We need a small gearwheel for the next-to-last stage of a robot joint's drive, 1,600 a year. It turns a pinion's speed down 4:1. The pinion is hardened steel with 9 teeth of module 0.3, pressure angle 20 degrees, profile shift +0.45, and its centre is 6.75 mm away.

The wheel is pressed on an arbor with a straight-knurled seat of 2.415 mm. Along the arbor it has room from z = -1.0, the floor of the case, to 1.3, where the arbor's own pinion, 3.8 mm across, makes a shoulder. The output wheel turns above 1.55. The arbor can float 0.1 mm each way. Round the wheel, the case leaves a radius of 5.85 mm. The output shaft's axis is 7.65 mm from the arbor's; beside the wheel it has a neck of 3.7 mm, which meets the underside of the output wheel in a fillet of 0.5 mm radius.

At the worst moment the arbor carries 0.22 N m, in either direction, for a few seconds. Everything runs in grease.

A 4:1 step from 9 teeth needs 36. The centre distance equals the plain one, 0.3 × 45 / 2 = 6.75 mm, so the wheel takes a shift of -0.45 to match the pinion's +0.45. Its outside diameter is then 11.13 mm, which leaves 0.28 mm to the case and 0.23 mm to the output shaft's neck. At the neck's fillet, 0.06 mm is left when the arbor has floated up.

The teeth carry 0.22 / 0.0054 = 41 N. On a face 2 mm wide that is 41 / (2 × 0.3) = 68 MPa before the tooth's form factor, perhaps 170 with it, and it reverses. The hard pinion also meets each flank on a very small radius. I use 16MnCr5, turned, hobbed and case-hardened.

The 2 mm width runs from z = -0.7 to 1.3, up against the arbor's pinion. That leaves 0.3 mm below and 0.25 above, to the output wheel, more than the arbor's float. The bore is 2.4 mm, for 0.015 of press on the knurl, with a small chamfer where the arbor enters.

The part in CadQuery (millimetres):

```python
"""Third wheel."""

import math
import cadquery as cq

LEAD_IN = 0.3
TEETH, SHIFT = 36, 0.45
WHEEL = (-0.7, 1.3)
MODULE, BACKLASH, PRESSURE_ANGLE = 0.3, 0.02, 20
WHEEL_BORE = 2.4


def tip_diameter(teeth, shift):
    """Pinions are topped, so that their teeth keep a land."""
    return MODULE * (teeth + 2 + 2 * shift - 0.8 * max(shift, 0))


def spur(teeth, shift, z0, z1):
    """An involute gear with a tooth on +x."""
    alpha, pitch = math.radians(PRESSURE_ANGLE), MODULE * teeth / 2
    base, tip = pitch * math.cos(alpha), tip_diameter(teeth, shift) / 2
    root = pitch + MODULE * (shift - 1.25)
    foot = max(root, base)
    middle = foot + 0.4 * (tip - foot)
    half = (MODULE * (math.pi / 2 + 2 * shift * math.tan(alpha)) - BACKLASH) / (2 * pitch) + math.tan(alpha) - alpha

    def flank(radius, tooth, side):
        roll = math.acos(min(base / radius, 1))
        angle = 2 * math.pi * (tooth % teeth) / teeth + side * (half - math.tan(roll) + roll)
        return radius * math.cos(angle), radius * math.sin(angle)

    outline = cq.Workplane("XY").workplane(offset=z0).moveTo(*flank(root, 0, -1))
    for k in range(teeth):
        if foot > root:
            outline = outline.lineTo(*flank(foot, k, -1))
        outline = (
            outline.threePointArc(flank(middle, k, -1), flank(tip, k, -1))
            .lineTo(*flank(tip, k, 1))
            .threePointArc(flank(middle, k, 1), flank(foot, k, 1))
        )
        if foot > root:
            outline = outline.lineTo(*flank(root, k, 1))
        if k < teeth - 1:
            outline = outline.lineTo(*flank(root, k + 1, -1))
    return outline.close().extrude(z1 - z0)


# the bore has a chamfer at its mouth, on top
result = (
    spur(TEETH, -SHIFT, *WHEEL)
    .faces(">Z")
    .workplane(origin=(0, 0, WHEEL[1]))
    .cskHole(WHEEL_BORE, WHEEL_BORE + LEAD_IN, 90)
)
```
